Each wing of a 3.1 m survey aircraft needs a flap at its outer trailing edge for roll control. Measure from the middle of the hinge line.
- Gap in the wing: 543 mm along the span. The wing is 19 mm thick at the hinge and ends 59 mm behind it.
- A flat spar face stands 2.2 mm ahead of the hinge line.
- Hinges: bought pin hinges at 80 and 235 mm each side, with round 3 mm shanks that reach 20 mm aft and 4 mm knuckles.
- A 3 mm aluminium lever at the middle, its foot 9 to 29 mm aft, goes right through the part. The pushrod pulls on it with up to 80 N.
- Travel: 25 degrees up, 30 down, from a rest position that hangs 4.5 degrees below square to the spar face.
- One piece serves left and right. 80 a year, outdoors, painted.

One constant section along the whole span can be sawn from strip, so I use spruce: light, stiff, and easy to bond hinges and lever into. At 80 a year it needs no mould, and each piece weighs about 130 g.

The section is the same above and below, so the piece fits either wing. It is 17.4 mm thick just behind the hinge, slightly less than the wing, and tapers to 1.8 mm at the trailing edge. The front is bevelled at 31 degrees from the vertical on both sides, which lets it turn the full 34.5 degrees down from square to the spar face, and still clear it by 1.2 mm.

A length of 536 mm leaves at least 2 mm at each end. Four 3.1 mm holes take the hinge shanks. Each starts in a 7 mm pocket, 2.6 mm deep, that makes room for the knuckle.

The lever's slot, 3.2 mm wide, goes right through the thick part, so the glue holds the foot over the full depth.

The part in build123d (millimetres):

```python
"""Aileron."""

import math
from types import SimpleNamespace as Sizes
from build123d import *

GLUE = 0.1
CUT = Mode.SUBTRACT
X = Vector(1, 0, 0)
Z = Vector(0, 0, 1)
TAILPLANE = Sizes(root=(30, 1797, 2075), tip=(405, 1941, 2075), span=(34, 382), horn=125, spar=(1926, 270), pin=(1992, 60), ribs=(79, 139, 200, 262, 325), lead=1895, side=-1, cover=(-89, -37))
FIN = Sizes(root=(30, 1833, 2111), tip=(290, 2030, 2139), span=(36, 266), horn=110, spar=(1958, 142), pin=(2030, 48), ribs=(58, 134, 200), lead=1925, side=1, cover=(-114, -34))
HINGE = Sizes(gap=2.2, shank=3, long=20, knuckle=4, pocket=7, sunk=2.6)
AILERON = Sizes(chord=59, half=8.7, horn=30, hinges=(-235, -80, 80, 235), travel=25, droop=30, slope=4.5, z=4.9, x=1188, half_long=268)
ELEVATOR = Sizes(chord=53, half=4.6, horn=22, hinges=(-66, 45, 130, 232), travel=25)
RUDDER = Sizes(chord=53, half=4.4, horn=22, hinges=(-58, 45, 128), travel=25)
HORN = Sizes(thick=3, foot=(9, 29), eye=4.5, tap=2)


def frame(origin, z=Z, x=None):
    return Location(Plane(origin=origin, z_dir=z) if x is None else Plane(origin=origin, x_dir=x, z_dir=z))


def point(place, x=0, y=0, z=0):
    return (place * Pos(x, y, z)).position


def way(place, axis):
    return point(place, *axis) - place.position


def round_(place, d, z0, z1, mode=Mode.ADD):
    """A boss, or with CUT a hole, along the z of that place."""
    with Locations(place * Pos(0, 0, (z0 + z1) / 2)):
        Cylinder(d / 2, abs(z1 - z0), mode=mode)


def prism(place, sketch, z0, z1, mode=Mode.ADD):
    extrude(place * Pos(0, 0, z0) * sketch, amount=z1 - z0, dir=way(place, Z), mode=mode)


def outline(corners, grow=0):
    """A sketch through corners (u, v) or (u, v, radius), grown all round."""
    with BuildSketch() as sketch:
        Polygon(*[c[:2] for c in corners], align=None)
        for u, v, *radius in corners:
            if radius and radius[0]:
                fillet(sketch.vertices().sort_by_distance((u, v, 0))[0], radius[0])
        if grow:
            offset(amount=grow, kind=Kind.INTERSECTION)
    return sketch.sketch


def turned(profile):
    """A piece turned about z from corners (radius, z)."""
    with BuildPart() as part:
        revolve(Plane.XZ * outline(profile), Axis.Z)
    return part.part


def drilled(d, depth):
    """A blind hole down from z = 0, with the point of a 118 degree drill."""
    return turned([(0, 0), (0, -depth - d / 2 / math.tan(math.radians(59))), (d / 2, -depth), (d / 2, 0)])


SIDE_VIEW = Location(Plane.YZ)  # sketch in y and z, extrude along x


def hinge_frame(p, q, x):
    """On the line from p to q, at x: its own x along the hinge, y aft."""
    return frame(p + (q - p) * ((x - p.X) / (q.X - p.X)), Z, q - p)


def tail_hinge(panel, surface):
    return hinge_frame(*(Vector(x, tail - surface.chord, 0) for x, _, tail in (panel.root, panel.tip)), panel.horn)


def surface_ends(panel, surface):
    """Along the hinge, from the horn."""
    stretch = 1 / way(tail_hinge(panel, surface), X).X
    lean = surface.chord * math.sqrt(stretch**2 - 1)
    return (panel.span[0] - panel.horn) * stretch + lean, (panel.span[1] - panel.horn) * stretch


SURFACE_ENDS = {"aileron": (-AILERON.half_long, AILERON.half_long), "elevator": surface_ends(TAILPLANE, ELEVATOR), "rudder": surface_ends(FIN, RUDDER)}


def surface_section(surface):
    """A bevelled strip: y aft from the hinge, z."""
    upper = [(0, 0.8), (surface.half * 0.55, surface.half), (surface.chord, 0.9)]
    return [(y, -z) for y, z in upper] + upper[::-1]


surface = AILERON
ends = SURFACE_ENDS["aileron"]

with BuildPart() as part:
    prism(SIDE_VIEW, outline(surface_section(surface)), *ends)
    with BuildSketch():
        with Locations((0, sum(HORN.foot) / 2)):
            SlotCenterToCenter(HORN.foot[1] - HORN.foot[0], HORN.thick + 2 * GLUE, rotation=90)
    extrude(amount=20, both=True, mode=CUT)
    for x in surface.hinges:
        with Locations(Pos(x, 0) * Rot(90, 0, 0)):
            add(drilled(HINGE.pocket, HINGE.sunk), mode=CUT)
        round_(Pos(x, 0) * Rot(-90, 0, 0), HINGE.shank + GLUE, 0, HINGE.long + 1, CUT)

result = part.part
```
